- Removable bumper that keeps one rotor of a beginner's quadcopter off walls. Datum: the rotor's axis and the floor of the pockets described here; x points outward from the craft.
- The blades reach a radius of 58.5, with their tips at a height of 28.7.
- The rotor's housing, 11.3 in radius at the pockets with a 1 mm wall, has two pockets side by side, open toward +x. Both reach in to x 4.2, where they are 3.8 high, and widen toward the mouth by 0.6° a side. Their outer sides lie 7.55 either side of the middle; the one toward +y is 4.2 wide, the other 3.2. Behind the wall each is open toward its outer side.
- It is put on and taken off by hand, and must not go on upside down.
- A push of 3 N anywhere on the rim must do no harm.
- Every gram shortens the flight.
- 800,000 a year.

A full ring would shield more but weigh more, so I use a bow on two spokes, moulded in PP, which gives and springs back.

The bow is 2.2 mm thick, 5 mm high and level with the blade tips, at least 14 mm outside them. It runs 51° to each side of the middle, so a flat wall meets it before the blades. Pushed with 3 N at its free end, it sees about 77 N mm beside the spoke; on 3.7 mm³ that is 21 MPa, which PP bears.

The spokes climb from the hub and pass about 8 mm under the tips. Each is a 1.4 mm flange with a rib under it, which is stiff for little mass.

Two prongs, 3.6 and 2.6 mm wide, fit the pockets only one way up. Barbs 0.35 mm proud snap behind the housing's wall, and a heel rests against its outside.

CAD program (CadQuery, mm):

```python
"""Guard."""

import cadquery as cq
from math import cos, radians, sin, tan

DRAFT = 1.0  # degrees, on the bow and its round ends
TOWER_TOP = 31.8
PRONG_OUT, PRONG_TIP, PRONG_BARB = 7.5, 4.5, 0.35  # the guard's prongs: their outer faces and their tips from the rotor's axis
PRONG_Z, PRONG_H, PRONGS = 20.0, 3.8, {1: 3.6, -1: 2.6}  # on each side a width of its own, so that the guard fits only upright
PRONG_TAPER = 0.6
BUSH_PROUD = 0.2
COLLAR_L = 3.7
HUB_Z = TOWER_TOP + BUSH_PROUD + COLLAR_L
BLADE = [(2.2, 1.9, 12.9, -1.9, 12.0, 2.2), (4.5, 3.0, 13.0, -2.4, 10.2, 2.2), (8, 5.2, 13.2, -4.6, 7.6, 1.8), (13, 7.2, 13.3, -8.4, 6.0, 1.4), (17, 7.5, 13.4, -9.8, 6.0, 1.2),
         (28, 7.4, 13.6, -8.0, 8.2, 1.1), (38, 6.9, 13.7, -6.2, 10.2, 1.0), (48, 6.2, 13.7, -4.9, 11.5, 0.9), (54, 5.4, 13.6, -4.1, 12.0, 0.9), (57, 4.2, 13.4, -3.3, 12.2, 0.8),
         (58.5, 1.8, 13.0, -1.2, 12.5, 0.8)]
GUARD_HEEL, GUARD_ROOT, GUARD_HUB_R, GUARD_KNEE = 11.4, 15.5, 9.5, 22.0
BOW_X, BOW_R, BOW_ANGLE, BOW_T, BOW_H = 74.0, 104.0, 38.0, 2.2, 5.0  # its middle's x, radius, half its angle, thickness, height
BOW_Z = HUB_Z + BLADE[-1][2] - BOW_H / 2 - PRONG_Z  # the bow stands level with the blades' tips
GUARD_SPOKE, GUARD_RIB, GUARD_FLANGE = [(16.0, 9.4), (20.0, 2.5), (70.0, 38.8), (67.5, 43.0)], [(17.3, 6.6), (18.7, 4.7), (69.4, 39.9), (68.1, 41.7)], 1.4


def slope(angle):
    return tan(radians(angle))


def polar(r, angle, at=(0, 0)):
    return at[0] + r * cos(radians(angle)), at[1] + r * sin(radians(angle))


def round_bow(*profile, angle=360):
    """A solid of revolution about the centre of the guard's bow, from its corners (x on the guard's middle line, z)."""
    return cq.Workplane("XZ").polyline(profile).close().revolve(angle, (BOW_X - BOW_R, 0), (BOW_X - BOW_R, 1))


def spoke_top(x):
    """The spokes rise from the hub to the bow."""
    return PRONG_H + (BOW_Z + GUARD_FLANGE - PRONG_H) * (x - GUARD_KNEE) / (BOW_X - BOW_T / 2 - GUARD_KNEE)


inner, half_way = BOW_X - BOW_T / 2, (GUARD_KNEE + BOW_X) / 2 + 6
top = [(BOW_X, spoke_top(inner)), (inner, spoke_top(inner)), (GUARD_KNEE, PRONG_H), (0, PRONG_H)]

# the hub, with a heel that meets the housing and two prongs that snap behind its wall
guard = (
    cq.Workplane("XY")
    .moveTo(GUARD_HEEL, -2.6)
    .lineTo(GUARD_ROOT, -2.6)
    .lineTo(GUARD_ROOT, -GUARD_HUB_R)
    .threePointArc((GUARD_ROOT + GUARD_HUB_R, 0), (GUARD_ROOT, GUARD_HUB_R))
    .lineTo(GUARD_ROOT, 2.6)
    .lineTo(GUARD_HEEL, 2.6)
    .close()
    .extrude(PRONG_H)
)
prong_l = GUARD_ROOT + 4 - PRONG_TIP
for sy, wide in PRONGS.items():
    prong = (
        cq.Workplane("XY")
        .moveTo(PRONG_TIP + prong_l / 2, sy * (PRONG_OUT - wide / 2))
        .rect(prong_l, wide)
        .extrude(PRONG_H)
        .edges("|Z")
        .fillet(1)
    )
    barb = cq.Workplane("XY").moveTo(PRONG_TIP + 1.2, sy * (PRONG_OUT + PRONG_BARB - 0.9)).circle(0.9).extrude(PRONG_H)
    guard = guard.union(prong).union(barb)
taper = (GUARD_HEEL - 2 - PRONG_TIP) * slope(PRONG_TAPER)
guard = guard.intersect(
    cq.Workplane("XZ")
    .polyline([(PRONG_TIP, taper), (GUARD_HEEL - 2, 0), (30, 0), (30, PRONG_H), (GUARD_HEEL - 2, PRONG_H), (PRONG_TIP, PRONG_H - taper)])
    .close()
    .extrude(15, both=True)
)

# two spokes, each a flange with a rib under it
flange = round_bow(*top, *[(x, z - GUARD_FLANGE) for x, z in reversed(top)])
rib = round_bow(*top, (0, 0), (GUARD_KNEE, 0), *[(x, spoke_top(x) - BOW_H) for x in (GUARD_KNEE + 3, half_way)], (inner - 3, spoke_top(inner - 3) - 1), (BOW_X, BOW_Z + 0.4))
for sy in (-1, 1):
    spoke = cq.Workplane("XY").polyline([(x, sy * y) for x, y in GUARD_SPOKE]).close().extrude(BOW_Z + BOW_H)
    web = (
        cq.Workplane("XY")
        .workplane(offset=BOW_Z + BOW_H)
        .polyline([(x, sy * y) for x, y in GUARD_RIB])
        .close()
        .extrude(-(BOW_Z + BOW_H), taper=0.55)
    )
    guard = guard.union(spoke.intersect(flange)).union(web.intersect(rib))

# the bow, with round ends
lean, centre = BOW_H * slope(DRAFT), (BOW_X - BOW_R, 0)
bow = round_bow(
    (inner, BOW_Z), (inner + BOW_T, BOW_Z), (inner + BOW_T - lean, BOW_Z + BOW_H), (inner + lean, BOW_Z + BOW_H),
    angle=2 * BOW_ANGLE,
).rotate((*centre, 0), (*centre, 1), -BOW_ANGLE)
guard = guard.union(bow)
end_r = (BOW_T + 0.6) / 2
for angle in (-BOW_ANGLE, BOW_ANGLE):
    x, y = polar(BOW_R, angle, centre)
    end = cq.Solid.makeCone(end_r, end_r - lean, BOW_H, cq.Vector(x, y, BOW_Z), cq.Vector(0, 0, 1))
    guard = guard.union(cq.Workplane(obj=end))

result = guard
```
